Behind the seat of a small electric aircraft, a shelf carries 3.6 kg of electronics across two frame rails, whose flat tops span from 250 to 280 mm either side of the centreline. Measured aft from the aft face of the seat's cross member, with x to the left, it holds four motor controllers underneath (M4, 130 x 50 mm pattern, at x ±125, y 408 and 478), a computer on four M4 dampers (116 x 70 at 0, 260), a circuit board (M3, 120 x 70 at 175, 190), and units on M4 pairs 40 mm apart across at (195, 320), (0, 430), (-170, 250) and, underneath, (-195, 120). Wire bundles pass at (±40, 90), (140, 80), (205, 80) and (-225, 65); the rails have 4.1 mm rivet holes at x ±265, y 70, 280 and 500, strut lugs stand on them from y = 557, landings reach 3.3 g, and five are built a year.

At 3.3 g the load is 3.6 × 9.81 × 3.3 = 117 N. Treated as a plain strip 500 mm wide and 500 mm between the rails, 1.2 mm sheet bends at about 60 MPa, and 5052-H32 yields near 190. The sheet will sag in the middle, which the riveted edges limit; that needs a look once it is loaded.

The deck is 556 x 500 mm, so it rests on both rails and stops 32 mm short of the lugs. It stays flat, with no folds, because units sit on both faces and the laser can cut every hole in one pass. Three 4.1 mm rivet holes run along each rail. The M4 screws get 4.5 mm holes and the board's M3 screws 3.4 mm. The five wire passages are 20 mm, for push-in grommets that keep the thin edge off the insulation.

The model, in CadQuery:

```python
"""Deck. x to the left, y aft, z up from its underside; the aft face of the seat's cross member is at y = 320."""

import cadquery as cq

RAIL_X = 265
RIVET_HOLE = 4.1
DECK_YS = (390, 600, 820)
SHEET_T = 1.2
FLOOR_W = 556
ESC_X = 125
ESC_YS = (728, 798)
ESC_SCREWS = (130, 50)
DECK_FROM = 345
DECK_TO = 845
DECK_WAYS = ((-40, 410), (40, 410), (140, 400), (205, 400), (-225, 385))
COMPUTER_AT = (0, 580)
DAMPERS = (116, 70)
PCB_AT = (175, 510)
PCB_HOLES = (120, 70)
AVIONICS = {"Auxiliary battery": ((195, 640), (110, 66, 60)), "Converter": ((0, 750), (70, 90, 24)), "Telemetry radio": ((-170, 570), (70, 40, 16))}  # place, size
RANGER_AT = (-195, 440)
UNIT_PITCH = 40
GROMMET_HOLE = 20
BOTH = (1, -1)


def grid(width, length, x=0, y=0):
    return [(x + a * width / 2, y + b * length / 2) for a in BOTH for b in BOTH]


def unit_screws(x=0, y=0):
    return [(x + side * UNIT_PITCH / 2, y) for side in BOTH]


def panel(width, length, radius, thickness, holes, centre=(0, 0)):
    """A rounded rectangle with holes, given as (diameter, [places])."""
    sheet = cq.Workplane("XY").moveTo(*centre).rect(width, length).extrude(thickness).edges("|Z").fillet(radius)
    for d, places in holes:
        sheet = sheet.cut(cq.Workplane("XY").pushPoints(places).circle(d / 2).extrude(thickness))
    return sheet


ESC_ROWS = [(side * ESC_X, y) for side in BOTH for y in ESC_YS]
DECK_RIVETS = [(side * RAIL_X, y) for side in BOTH for y in DECK_YS]
DECK_SCREWS = [hole for x, y in ESC_ROWS for hole in grid(*ESC_SCREWS, x, y)] + unit_screws(*RANGER_AT)  # from above
UNIT_SCREWS = [hole for place, _ in AVIONICS.values() for hole in unit_screws(*place)]  # from below


def deck_flat():
    holes = [(RIVET_HOLE, DECK_RIVETS), (4.5, DECK_SCREWS + UNIT_SCREWS + grid(*DAMPERS, *COMPUTER_AT)), (3.4, grid(*PCB_HOLES, *PCB_AT)), (GROMMET_HOLE, DECK_WAYS)]
    return panel(FLOOR_W, DECK_TO - DECK_FROM, 8, SHEET_T, holes, centre=(0, (DECK_FROM + DECK_TO) / 2))


result = deck_flat()
```
